The screw that feeds mortar to a printing nozzle is built up on a 40 mm shaft inside a 102 mm liner. Design one section of its thread. Eleven sections in a row make 385 mm of right-handed screw with 70 mm pitch, and each must go onto the shaft from the side.

The shaft's tip can stray 0.5 mm, and the screw must never touch the liner. The drive peaks at 160 N m; take its thrust as shared evenly by the sections. Mortar with 8 mm grains wears the faces, and the screw is washed every day. We build six screws a year, so 66 sections.

385 mm over eleven sections is 35 mm each: half a turn. A half turn slips over the shaft sideways, and it has no undercut along the axis, so two plain helical dies can press it. One pair of dies serves all 66. The blank is a laser-cut ring sector of about 170 degrees in 5 mm 304.

The inner radius is 20.2 mm, a 0.2 mm gap to weld across. The outer radius is 49.2 mm, which leaves 1.8 mm to the liner, more than three times the shaft's stray.

Without friction, 160 N m makes a thrust of 2π x 160/0.07 = 14.4 kN, or 1.3 kN a section. Acting 16 mm out on a 72 mm root, it gives about 70 MPa. A 3 mm sheet would reach some 190 MPa and leave nothing for wear.

The model, in CadQuery:

```python
"""Auger flight. One section of the flight, pressed from a ring sector."""

import math
import cadquery as cq

SHAFT_D = 40
FLIGHT_W = 29
FLIGHT_T = 5
FLIGHT_PITCH = 70
FLIGHT_RADII = (SHAFT_D / 2 + 0.2, SHAFT_D / 2 + 0.2 + FLIGHT_W)


def flight_face(r):
    """Half the flight's thickness along the axis, which grows as the helix steepens."""
    return FLIGHT_T / 2 * math.hypot(1, FLIGHT_PITCH / (2 * math.pi * r))


def half_turn(top, bottom):
    """Half a turn of a right-handed screw between two faces, each a height by radius."""
    inner, outer = FLIGHT_RADII
    middle = (inner + outer) / 2
    path = cq.Wire.makeHelix(FLIGHT_PITCH, FLIGHT_PITCH / 2, middle)
    return (
        cq.Workplane("XZ")
        .moveTo(inner, top(inner))
        .threePointArc((middle, top(middle)), (outer, top(outer)))
        .lineTo(outer, bottom(outer))
        .threePointArc((middle, bottom(middle)), (inner, bottom(inner)))
        .close()
        .sweep(path, isFrenet=True)
    )


result = half_turn(flight_face, lambda r: -flight_face(r))
```
